- Threaded anchor in the foot of a cast epoxy insulator pole. Four of them hold the pole on a sheet-steel box.
- Datum: the pole's foot face and axis. The anchors sit on an 84 mm square, 59.4 mm from the axis, flush with the face.
- M10 bolts come from below and reach at most 14.5 mm past the face.
- The resin is about 34 mm deep here. The pole's hollow ends at 45 mm radius, and a groove for an O-ring begins at 69.9 mm.
- Load: a snagged line pulls 500 N forward, 236 mm above the face: 500 x 236 / (2 x 84) = 0.7 kN on one bolt. The contact springs lift the pole with 1,610 N, or 0.4 kN a bolt. Together that is 1.1 kN of pull.
- The resin is cast round the part hot, and the pole then stands outdoors through frost and sun.
- 12,000 are needed a year.

A bolt pulls on this part with 1.1 kN, and the resin has to hold it by shape as well as by adhesion. A waist 15 mm across and 5 mm wide is therefore turned into the 18 mm body. Its shoulder offers π/4 x (18² − 15²) = 78 mm², so the resin there bears about 14 MPa.

Against turning, a round body and waist have nothing but adhesion, and a bolt that is tightened, or loosened after years outdoors, can spin them in the resin. The last 8 mm of the collar above the waist therefore carry a straight knurl of 1 mm pitch: 56 grooves, 0.45 mm deep, with the crests within the 18 mm. Should the thread seize, a wrench's 50 N m shears the resin in the grooves with 50,000 / (9 x 56 x 0.9 x 7.5) = 15 MPa, and cast epoxy stands about 40. There the sharp crests have at least 5.4 mm of resin round them, and not the 1.5 mm beside the O-ring's groove. The 3 mm of collar left plain keeps the shoulder whole.

The diameter is limited by the O-ring's groove: 69.9 − 59.4 − 9 leaves 1.5 mm of resin between them. On the other side, 5.4 mm remains to the hollow.

The M10 hole is 21 mm deep, so a bolt that enters 14.5 mm cannot bottom. It is blind, with 6 mm of metal behind it, which keeps the liquid resin out of the thread from above. At 27 mm long, the part leaves about 7 mm of resin over its end.

Brass turns and taps quickly, which counts at 12,000 a year. It needs no coating, and it follows the resin's shrinkage better than steel does.

CAD program (build123d, mm):

```python
"""Foot insert, drawn on its own axis. Z = 0 is the pole's foot face, and Z runs up into the resin."""

from build123d import *

LEAD_IN = (0.55, 1.5)  # 20 degrees: how much the mouth of a bore opens a side, and over what length
INSERT_D = 18
INSERT_LONG = 27
INSERT_TAPPED = (10, 21)
INSERT_KNURL = (56, 0.45, 8)  # grooves, their depth and their length


def half_section(points, plane=Plane.XZ):
    """A closed outline through points (u, v) or (u, v, corner radius)."""
    with BuildSketch(plane) as section:
        with BuildLine():
            Polyline(*[point[:2] for point in points], close=True)
        make_face()
        for u, v, radius in (point for point in points if len(point) == 3):
            fillet(section.vertices().sort_by_distance((u, v, 0))[0], radius)
    return section.sketch


def stepped(start, *steps, bore=0, edge=0.5, lead_in=False):
    """Half the section of a turned piece: steps are (diameter, to z); both ends are chamfered, and the bore's mouths may have a lead-in."""
    points, z = [], start
    for diameter, to in steps:
        points += [(diameter / 2, z), (diameter / 2, to)]
        z = to
    first, last = points[0][0], points[-1][0]
    if edge:
        points = [(first - edge, start), (first, start + edge), *points[1:-1], (last, z - edge), (last - edge, z)]
    if lead_in:
        return half_section([(bore / 2, start + LEAD_IN[1]), (bore / 2 + LEAD_IN[0], start), *points, (bore / 2 + LEAD_IN[0], z), (bore / 2, z - LEAD_IN[1])])
    return half_section([(bore / 2, start), *points, (bore / 2, z)])


def groove(diameter, root, at, wide):
    """The steps of a shaft up to and through a groove."""
    return (diameter, at - wide / 2), (root, at + wide / 2)


def waisted(diameter, start, long):
    """The steps of an insert, which the resin grips by its waist."""
    return *groove(diameter, diameter - 3, start + long / 2, 5), (diameter, start + long)


with BuildPart() as anchor:
    revolve(stepped(0, *waisted(INSERT_D, 0, INSERT_LONG)), Axis.Z)
    Hole(INSERT_TAPPED[0] / 2, INSERT_TAPPED[1])
    # The knurl keys it in the resin; a crest lies on X
    grooves, deep, long = INSERT_KNURL
    with BuildSketch(Plane.XY.offset(INSERT_LONG - long)):
        with PolarLocations(INSERT_D / 2, grooves, start_angle=180 / grooves):
            Rectangle(deep * 2**0.5, deep * 2**0.5, rotation=45)
    extrude(amount=long, mode=Mode.SUBTRACT)

result = anchor.part
```
